Where a quadcopter's leg meets its skid, a pair of these holds the two square, one on each side. Datum: the skid's axis below the leg; X along the skid, Y up the leg.

- Skid and leg are 12.7 mm square tubes in one plane. The leg's end butts on the skid at Y 6.35 and takes the direct push.
- The skid has 2.2 mm holes at X −25, 0 and 25. The leg has them at Y 25 and 50.
- The leg leans 15° from vertical, and flat ground is 8.2 mm below the skid's axis. The part must not touch it.
- A hard landing puts 50 N on the skid 100 mm from the leg, shared by the pair.
- The bracket above begins at Y 119.
- 400 pieces a year.

The pair must carry 50 × 100 = 5 N m between skid and leg. A T shape follows both tubes and reaches all five holes. In 1.6 mm FR4 with 12 mm wide limbs, the stems see 5,000 / (2 × 1.6 × 12² / 6) = 65 MPa. The inside corners are rounded to 1.2 mm, as a 2 mm cutter allows; the stress there is higher, an estimated 120 MPa against about 300 for the laminate, and should be tested.

The two leg screws, 25 mm apart, turn the moment into a couple of 5,000 / 25 = 200 N, or 100 N per gusset.

Width is limited by the ground. Because the leg leans, the inner gusset's lower edge is the lowest: 6 × cos 15° + 7.95 × sin 15° = 7.9 mm below the axis, 0.3 mm clear. At the tube's full 12.7 mm it would touch.

The part is routed flat, and all four are the same.

The model, in build123d:

```python
"""Gusset."""

from build123d import *

SHEET = 1.6  # natural FR4 glass-epoxy, without copper
INSIDE_R = 1.2  # inside corners of routed plates, for a 2 mm cutter
M2_HOLE = 2.2  # ISO 273 close fit
GUSSET_WIDTH = 12.0
GUSSET_SPAN = 61.0
GUSSET_STEM = 57.5
GUSSET_PITCH = 25.0
GUSSET_CORNER = 1.0
SKID_SCREWS = [-GUSSET_PITCH, 0, GUSSET_PITCH]
STEM_SCREWS = [GUSSET_PITCH, 2 * GUSSET_PITCH]
GUSSET_SCREWS = [(x, 0) for x in SKID_SCREWS] + [(0, y) for y in STEM_SCREWS]


def round_inside_corners(sketch):
    """The corners that a router's cutter cannot reach into."""
    face = sketch.face()
    corners = []
    for wire in face.wires():
        edges = wire.order_edges()
        for before, after in zip(edges[-1:] + edges[:-1], edges):
            turn = (after % 0) - (before % 1)
            if turn.length > 0.02 and not face.is_inside(after @ 0 + turn.normalized() * 0.1):
                corners.append(sketch.vertices().sort_by_distance(after @ 0)[0])
    return corners


with BuildPart() as gusset:
    with BuildSketch() as outline:
        Rectangle(GUSSET_SPAN, GUSSET_WIDTH)
        Rectangle(GUSSET_WIDTH, GUSSET_STEM, align=(Align.CENTER, Align.MIN))
        armpits = round_inside_corners(outline)
        fillet([v for v in outline.vertices() if v not in armpits], GUSSET_CORNER)
        fillet(round_inside_corners(outline), INSIDE_R)
    extrude(amount=SHEET)
    with Locations(*GUSSET_SCREWS):
        Hole(M2_HOLE / 2)

result = gusset.part
```
